- One of two identical uprights that hold the nose camera of a drone between them.
- Datum: top of the lower deck, x forward from the aircraft centre.
- Camera: 19 mm wide. Its tilt axis is at x = 78, 18 mm up, with an M2 thread there and another 5.5 mm ahead of it.
- It must tilt from level to 35° up, stop at both ends, and stay where the user sets it.
- Lower deck: 3 mm thick, with slots of 7.15 × 2.65 mm centred at x = 63 and 79.
- Upper deck: 2 mm thick, its underside 35 mm up on posts, with the same slot at x = 79.
- 4,000 a year.

Two decks already lie above and below, so the plate needs no screws of its own: tabs locate it, and the upper deck clamps it. For that it stands 35.15 mm high, 0.15 mm more than the posts. Routing holds the height to about ±0.1 mm, so with only 0.05 mm more, a plate could end up 0.05 mm below the posts and sit loose. The 0.15 mm leaves at least 0.05 mm for the posts' own tolerance. I rout it from 2.5 mm phenolic laminate, which fits the 2.65 mm slots if the sheet is no thicker than 2.6 mm. Ordinary sheet varies by about ±0.2 mm, so the order must state that limit.

Round cuts of 2.2 mm at the root of each tab let the shoulders sit flat on the decks. The upper tab is 1.85 mm long, so it stays below the top face of the deck, which rests on the shoulders. The foot is 32 mm long for two tabs, and the upper part only 18 mm.

The camera pivots in a 2.2 mm hole. Its second screw runs in an arc slot of 5.5 mm radius, whose end centres lie at 1° and 34°. The screw's 0.1 mm of play adds 1° at each end, which gives 0 to 35°. Tightening both screws holds the angle by friction. Two more openings pierce the plate.

The part in build123d (millimetres):

```python
"""Camera plate. Drawn flat: x as on the aircraft, y up from the lower plate."""

import math
from build123d import *

POST_H = 35
FOOT_H = 8
ARM_T = 7
LOWER_T = 3
TOP_T = 2
CHEEK_T = 2.5
M2_HOLE = 2.2
ARM_Z = FOOT_H
LOWER_Z = ARM_Z + ARM_T
DECK_Z = LOWER_Z + LOWER_T
CAMERA_X = 78
CAMERA_Z = 36
CAMERA_MAX_TILT = 35
TILT_PIN_R = 5.5  # second side thread of the camera, which runs in an arc
CHEEK_X = (56, 70, 88)  # heel, back edge and front edge of a camera plate
TAB_L, LOWER_TABS, TOP_TAB_X, TAB_PLAY, RELIEF_D = 7, (63, 79), 79, 0.15, 2.2
CHEEK_NIP = 0.15  # the camera plates stand this much above the standoffs, so that the top plate clamps them even if they are routed 0.1 low


def rounded(corners):
    """A face through corners (x, y) or (x, y, radius)."""
    edges, ends = [], []
    for before, corner, after in zip(corners[-1:] + corners[:-1], corners, corners[1:] + corners[:1]):
        at, radius = Vector(corner[:2]), corner[2] if len(corner) > 2 else 0
        back, on = (Vector(before[:2]) - at).normalized(), (Vector(after[:2]) - at).normalized()
        half = math.radians(back.get_angle(on)) / 2
        ends.append((at + back * (radius / math.tan(half)), at + on * (radius / math.tan(half))))
        if radius:
            edges.append(Edge.make_three_point_arc(ends[-1][0], at + (back + on).normalized() * (radius / math.sin(half) - radius), ends[-1][1]))
    edges += [Edge.make_line(a[1], b[0]) for a, b in zip(ends, ends[1:] + ends[:1]) if (a[1] - b[0]).length > 1e-6]
    face = Face(Wire(edges))
    return face if face.normal_at().Z > 0 else -face


heel, back, front = CHEEK_X
high = POST_H + CHEEK_NIP
tabs = [(x, 0, -LOWER_T) for x in LOWER_TABS] + [(TOP_TAB_X, high, TOP_T - TAB_PLAY)]
with BuildLine() as swing:
    CenterArc((CAMERA_X, CAMERA_Z - DECK_Z), TILT_PIN_R, 1, CAMERA_MAX_TILT - 2)
with BuildPart() as plate:
    with BuildSketch():
        add(rounded([(heel, 0), (front, 0), (front, high), (back, high), (back, 15, 5), (heel, 2.5, 1.5)]))
        for x, edge, reach in tabs:
            with Locations((x, edge + reach / 2)):
                Rectangle(TAB_L, abs(reach))
            with Locations((x, edge)), GridLocations(TAB_L + RELIEF_D, 0, 2, 1):
                Circle(RELIEF_D / 2, mode=Mode.SUBTRACT)
        add(rounded([(back - 2, 4, 1.2), (front - 3, 4, 1.5), (front - 3, 11, 1.5), (back + 4, 11, 2)]), mode=Mode.SUBTRACT)
        with Locations((TOP_TAB_X, 27.5)):
            SlotOverall(10, 3, mode=Mode.SUBTRACT)
        SlotArc(swing.edge(), M2_HOLE, mode=Mode.SUBTRACT)
    extrude(amount=CHEEK_T)
    with Locations((CAMERA_X, CAMERA_Z - DECK_Z)):
        Hole(M2_HOLE / 2)

result = plate.part
```
